Closing the back of a tabletop gas stove, this part also holds the gas connector and takes whatever the hose pulls. Sizes are from the stove's middle, the table and the panel's own back face. The stove's side walls have inner faces at ±148.8 mm and, below 95 mm, stop at the start of an 8 mm rear corner; a lip of the top hangs behind the panel down to 95 mm. Inside each wall a rail stands up to 45 mm, its lower outer edge rounded to 20 mm. The rails' undersides lie at 15 mm, with holes for 3.5 mm tapping screws at ±118 mm, 5.5 mm ahead of the back face. A 12 mm gas pipe passes through at 76 mm to one side, 27.25 mm high. The connector behind it takes M4 screws 15 mm either side of the pipe, and its 15 mm wide O-ring groove is open toward the panel, which must close it. The kitchen is wet and greasy.

The panel joins walls, rails and connector, so it is one piece of 1 mm stainless 430 from a progressive die, needing no paint.

Its side flanges, 20 mm deep, run only from 48 to 97 mm high. They start 3 mm above the rails and give a flat to spot weld to the walls. Their outer bend radius of 7.5 mm follows the inside of the stove's rear corner. Below them the plate runs flat to the full inside width, with a relief where the bend ends. Its lower corners are rounded to 19 mm, so that they stay within the rails' rounded edges.

At the foot a 14 mm lip turns forward under the rails, with 4 mm holes for the tapping screws.

The pipe's hole is 13 mm. That clears the pipe by 0.5 mm all round and still covers the 15 mm groove by 1 mm, so the panel itself keeps the O-ring in. Two 4.5 mm holes pass the connector's screws.

The part in CadQuery (millimetres):

```python
"""Rear panel."""

import math

import cadquery as cq

WIDTH = 300
BOTTOM_Z = 14.5
REAR_Y = 171
SHEET, PLAY = 0.5, 0.2
HALF = WIDTH / 2 - SHEET - PLAY
INSIDE = HALF - SHEET
REAR_R = 8
CHIN_R = 20
LEAN, KNOB_Z = 30, 61.5
KNOB_RECESS = 2.5
CLEAR = 4
M4_CLEAR = 4.5
RAIL_X, RAIL_Y, RAIL_Z = 118, -20.5, BOTTOM_Z + SHEET
RAIL_SCREW = 185.5
REAR_TOP, REAR_FLANGE_Z, REAR_FLANGE, REAR_LIP, REAR_LIP_X = 97, 48, 20, 14, 126
REAR_T = 1
REAR_Z, REAR_BEND = RAIL_Z - REAR_T, REAR_R - SHEET - REAR_T
BRACKET_T = 1.5
BRACKET_H = 19
COVER_H = 8
BASE_Z = COVER_H + BRACKET_T
FACE_DEPTH = KNOB_RECESS + SHEET + BRACKET_H + BASE_Z
INLET_Z = -37
PIPE_Z = KNOB_Z + (INLET_Z - FACE_DEPTH) * math.sin(math.radians(LEAN))
PIPE_D = 12
PIPE_X = 76
BACK_Y = REAR_Y - SHEET
ELBOW_EAR = 15
SILL = REAR_Z + 3


def rear_outline(side, low):
    """The rear panel in x and z, its flanges laid flat as far as side and low."""
    relief = HALF - REAR_R - 1
    half = [(REAR_LIP_X, low), (REAR_LIP_X, SILL), (INSIDE, SILL), (INSIDE, REAR_FLANGE_Z - 1.5),
            (relief, REAR_FLANGE_Z - 1.5), (relief, REAR_FLANGE_Z), (side, REAR_FLANGE_Z), (side, REAR_TOP)]
    return half + [(-x, z) for x, z in reversed(half)]


sheet = (
    cq.Workplane("XZ")
    .polyline(rear_outline(HALF - REAR_R, REAR_Z + 2 * REAR_T))
    .close()
    .extrude(REAR_T)
    .edges("|Y")
    .filter(lambda e: abs(e.Center().x) > INSIDE - 0.01 and e.Center().z < SILL + 0.01)
    .fillet(CHIN_R - 1)
)
pipe_holes = (
    cq.Workplane("XZ", origin=(PIPE_X, 0, PIPE_Z))
    .circle(PIPE_D / 2 + 0.5)
    .pushPoints([(-ELBOW_EAR, 0), (ELBOW_EAR, 0)])
    .circle(M4_CLEAR / 2)
    .extrude(REAR_T)
)

# side flanges
flange_h = REAR_TOP - REAR_FLANGE_Z
flange_plane = cq.Workplane("XY", origin=(0, -REAR_FLANGE, REAR_FLANGE_Z))
flanges = (
    flange_plane
    .box(2 * INSIDE, REAR_FLANGE, flange_h, centered=(True, False, False))
    .edges("|Z and >Y")
    .fillet(REAR_BEND + REAR_T)
    .cut(
        flange_plane
        .box(2 * (INSIDE - REAR_T), REAR_FLANGE - REAR_T, flange_h, centered=(True, False, False))
        .edges("|Z and >Y")
        .fillet(REAR_BEND)
    )
)

# bottom lip
lip = (
    cq.Workplane("XY", origin=(0, -REAR_LIP, REAR_Z))
    .box(2 * REAR_LIP_X, REAR_LIP, SILL - REAR_Z, centered=(True, False, False))
    .edges("|X and >Y and <Z")
    .fillet(2 * REAR_T)
    .cut(
        cq.Workplane("XY", origin=(0, -REAR_LIP, REAR_Z + REAR_T))
        .box(2 * REAR_LIP_X, REAR_LIP - REAR_T, SILL - REAR_Z - REAR_T, centered=(True, False, False))
        .edges("|X and >Y and <Z")
        .fillet(REAR_T)
    )
)
rail_holes = (
    cq.Workplane("XY", origin=(0, RAIL_Y + RAIL_SCREW - BACK_Y, REAR_Z))
    .pushPoints([(-RAIL_X, 0), (RAIL_X, 0)])
    .circle(CLEAR / 2)
    .extrude(REAR_T)
)

result = sheet.cut(pipe_holes).union(flanges).union(lip).cut(rail_holes)
```
